Closes a drone's hollow folding arm from below, and gives the arm its lower pivot and its foot. Measured from the fold axis, x along the arm, z = 0 at the seam, in mm:

- Arm: 9.6 wide; root radius 5.2 with a 6.4 bore; round pod of radius 8 at x = 69 with a 14 bore.
- Body floor under the root at z = −1.25, as far as x = 10, with a pivot bore 4.2 across and 2.6 deep. Side force there 3 N. The floor is fitted from below, with the arm folded, and the nose of its detent then passes up a groove in the root's side, 4.25 from the fold axis.
- Motor 7 × 20, x 40.8 to 60.8, axis z = 4.4. It must be clamped and cooled.
- Rotor shaft at x = 69: 1.5 across, end at z = −2.2, in a 3 × 3 bush whose top is at z = 0.5. The bush takes pushes on the rotor from above.
- Screws 1.4 × 5 from below at (28, 0), (61.7, ±6), (78.2, 0).
- Ground at z = −5.
- Keep hair out of the gears. Fits left and right arms; 400,000 a year.

Because the same cover must fit both hands of arm, everything on it is symmetrical about the arm's centre line. It is a shallow tray, moulded in ABS.

Under the root there is only 1.25 mm of room, so the tray is 1.1 mm thick there, and steps down to 2.2 mm beyond x = 12.3, past the body's floor. A 4 mm pin, 2.6 long and hollow, stands under the root as the pivot.

A 6.2 mm spigot enters the arm's root and a 13.84 mm lip enters the pod. They put pivot and bush in line with the arm, which the clearance holes of the screws could not do.

The pod's end is a dish 3.5 mm deep. It holds the bush in a seat with a floor under it, so a push on the rotor goes straight into the cover. A short tapered foot below reaches the ground. The screw at x = 78.2 sits so near the dish that its head, 2.66 mm across, would cut 0.04 mm into a plain round side. That side therefore has a round relief, 3 mm across on the screw's axis, from z = −2.2 down, which clears the head by 0.17 mm.

Four saddles press the motor up into the arm, with vents beside them. The gear end stays closed.

The part in build123d (millimetres):

```python
"""Rear cover."""

import math
from build123d import *

WALL = 1.0
DRAFT = 0.6
CUT = Mode.SUBTRACT
FRONT_Z = 33.5
REAR_Z = 5
ARM_L = 69
SMALL_CLEAR = 1.6
SMALL_BOSS = 3.3
ARM_W = 9.6
ROOT_BORE = 6.4
PIN_D, PIN_L = 4, 2.6  # the lower pivot, which runs in a boss under its floor
POD_R = 8
SLOT_L = 4
SLOT_PITCH = 5.8
SLOT_X = 51.3
LUG_X = ARM_L - 7.3
LUG_Y = 6
ROOT_SCREW_X = 28
TIP_SCREW_X = {"front": ARM_L + 13.7, "rear": ARM_L + 9.2}
BLOCK_END = ARM_L + 15.5
BLOCK_W = 8.2
LEG_TOP_T, LEG_FOOT_T = 5.4, 4.2
LEG_WEB_X = TIP_SCREW_X["front"] - 1.9  # the floor of the leg's channel, which passes the screw's head and the driver
COVER_H, DISH_H, COVER_STEP, HEEL_R, HEEL_T = 2.2, 3.5, 12.3, 4.1, 1.1
MOTOR_D = 7
MOTOR_L = 20
MOTOR_X, MOTOR_Z = ARM_L - 8.2, 4.4  # the middle of its front face
SADDLES, SADDLE_T, SADDLE_D = [SLOT_X + k * SLOT_PITCH for k in (-1.5, -0.5, 0.5, 1.5)], 1.2, MOTOR_D - 0.08
BUSH_D, BUSH_L = 3, 3
LOWER_BUSH_Z = WALL - DISH_H
BUSH_TIGHT = 0.04


def oblong(x0, x1, y0, y1, r=0):
    (x0, x1), (y0, y1) = sorted((x0, x1)), sorted((y0, y1))
    return [(x0, y0, r), (x1, y0, r), (x1, y1, r), (x0, y1, r)]


def tan(degrees):
    return math.tan(math.radians(degrees))


def outline(corners, z=0, inset=0):
    """A face at height z through corners (x, y, radius), anticlockwise. Its sides move in by inset: one number, or one for the side that leads to each corner."""
    n, edges, ends = len(corners), [], []
    insets = inset if isinstance(inset, list) else [inset] * n
    spots = [Vector(c[0], c[1], z) for c in corners]
    for k, spot in enumerate(spots):
        a, b = (spot - spots[k - 1]).normalized(), (spots[(k + 1) % n] - spot).normalized()
        turn, before, after = a.cross(b).Z, insets[k], insets[(k + 1) % n]
        spot = spot + (b * before - a * after) / turn
        if len(corners[k]) < 3 or not corners[k][2]:
            ends.append((spot, spot))
            continue
        radius = max(corners[k][2] - math.copysign(1, turn) * (before + after) / 2, 0.3)
        half = math.acos(a.dot(b)) / 2
        ends.append((spot - a * radius * math.tan(half), spot + (b - a).normalized() * radius * (1 / math.cos(half) - 1), spot + b * radius * math.tan(half)))
    for k, end in enumerate(ends):
        edges += [Edge.make_line(ends[k - 1][-1], end[0]), *([Edge.make_three_point_arc(*end)] if len(end) == 3 else [])]
    return Face(Wire(edges))


def pad(corners, z0, z1, draft=DRAFT, inset=0, mode=Mode.ADD):
    """An extrusion that has its outline at z0 and narrows toward z1."""
    if not draft:
        return extrude(outline(corners, z0, inset), z1 - z0, dir=(0, 0, 1), mode=mode)
    return loft([outline(corners, z0, inset), outline(corners, z1, inset + abs(z1 - z0) * tan(draft))], ruled=True, mode=mode)


def boss(spots, z0, z1, d, draft=DRAFT, mode=Mode.ADD):
    """Round bosses or holes, d across at z0, that narrow toward z1."""
    height, solids = abs(z1 - z0), []
    for x, y in spots:
        plane = Plane((x, y, z0), x_dir=(0.6, 0.8, 0), z_dir=(0, 0, z1 - z0))
        solids.append(Solid.make_cone(d / 2, d / 2 - height * tan(draft), height, plane) if draft else Solid.make_cylinder(d / 2, height, plane))
    add(solids, mode=mode)


def hole(spots, z0, z1, d, draft=0):
    boss(spots, z0, z1, d, draft, CUT)


def bar(start, way, d, length, mode=Mode.ADD):
    add(Solid.make_cylinder(d / 2, length, Plane(start, z_dir=way)), mode=mode)


def turned(profile, x=0, mode=Mode.ADD):
    """A profile (r, z, radius), revolved about the upright through x."""
    return revolve(Plane.XZ.shift_origin((x, 0, 0)) * outline(profile), Axis((x, 0, 0), (0, 0, 1)), mode=mode)


def cover_screws(end):
    return [(ROOT_SCREW_X, 0), (LUG_X, LUG_Y), (LUG_X, -LUG_Y), (TIP_SCREW_X[end], 0)]


end = "rear"

half, floor = ARM_W / 2, WALL - COVER_H
with BuildPart() as body:
    boss([(0, 0)], -HEEL_T, 0, 2 * HEEL_R, 0)
    pad([(0, -HEEL_R), (4, -half), (COVER_STEP + 2, -half), (COVER_STEP + 2, half), (4, half), (0, HEEL_R)], -HEEL_T, 0, 0)
    loft([outline(oblong(COVER_STEP + d, ARM_L - 3, -half + d / 4, half - d / 4), z) for d, z in ((0, -HEEL_T), (1.5, -COVER_H))], ruled=True)
    pad(oblong(COVER_STEP, ARM_L - 3, -half, half), -HEEL_T, 0, 0)
    turned([(0, -DISH_H), (POD_R - 0.15, -DISH_H, 0.8), (POD_R, 0), (0, 0)], ARM_L)
    boss(cover_screws(end)[1:], 0, -COVER_H, SMALL_BOSS + 0.2, 1)
    boss([(0, 0)], -HEEL_T, -HEEL_T - PIN_L, PIN_D, 0)
    chamfer(body.faces().filter_by(lambda f: abs(f.center().Z + HEEL_T + PIN_L) < 1e-4 and f.center().X < 1).edges(), 0.3)
    if end == "front":
        # the leg: a channel that is open at the tip's side
        foot, wide = -FRONT_Z, BLOCK_W / 2
        pad(oblong(ARM_L + 3, BLOCK_END, -wide, wide, 1), 0, -COVER_H, 0)
        loft([outline(oblong(BLOCK_END - LEG_TOP_T, BLOCK_END, -wide, wide, 1), -COVER_H),
              outline(oblong(BLOCK_END - 0.5 - LEG_FOOT_T, BLOCK_END - 0.5, -wide + 0.35, wide - 0.35, 1), foot)], ruled=True)
        pad(oblong(LEG_WEB_X, BLOCK_END + 3, -wide + 1.4, wide - 1.4), foot, -COVER_H, 0.55, mode=CUT)
    else:
        boss([(ARM_L, 0)], -DISH_H, -REAR_Z, 4.6, 10)  # foot
        hole(cover_screws(end)[3:], -COVER_H, -DISH_H, 3, -DRAFT)  # relief in the dish's side for the screw's head
    pad(oblong(COVER_STEP + 2.5, ARM_L - 3, -half + 1.1, half - 1.1), floor, 0, 0, mode=CUT)
    # the lip that centres the cover in the pod, and the spigot in the root
    boss([(ARM_L, 0)], 0, 0.9, 2 * (POD_R - WALL) - 0.16, 0)
    hole([(ARM_L, 0)], 0.9, WALL - DISH_H, 2 * (POD_R - 2 * WALL) - 0.05, 1)
    pad(oblong(ARM_L - POD_R - 1, ARM_L - 3, -half + 1.1, half - 1.1), floor, 0.9, 0, mode=CUT)
    boss([(0, 0)], 0, 1, ROOT_BORE - 0.2, 0)
    hole([(0, 0)], 1, 0, ROOT_BORE - 2.1)
    hole([(0, 0)], 0, -PIN_L, PIN_D - 2)
    boss([(ARM_L, 0)], WALL - DISH_H, LOWER_BUSH_Z + BUSH_L - 0.2, BUSH_D + 2, 0)
    hole([(ARM_L, 0)], LOWER_BUSH_Z, 1, BUSH_D - BUSH_TIGHT)
    boss(cover_screws(end)[:1], floor, 0, SMALL_BOSS + 0.2, 0)
    # the motor's saddles, and vents between them
    for x in SADDLES:
        pad(oblong(x - SADDLE_T / 2, x + SADDLE_T / 2, -half + 1.1, half - 1.1), floor, 0, 0)
        pad(oblong(x - SADDLE_T / 2, x + SADDLE_T / 2, -half + 1.4, half - 1.4), 0, floor + 3, 0)
        pad(oblong(x - (SLOT_PITCH + SLOT_L) / 2, x - (SLOT_PITCH - SLOT_L) / 2, -2.4, 2.4, 0.4), floor, -COVER_H, 0, mode=CUT)
    bar((MOTOR_X - MOTOR_L, 0, MOTOR_Z), (1, 0, 0), SADDLE_D, MOTOR_L, CUT)
    hole(cover_screws(end), -COVER_H, 0, SMALL_CLEAR)

result = body.part
```
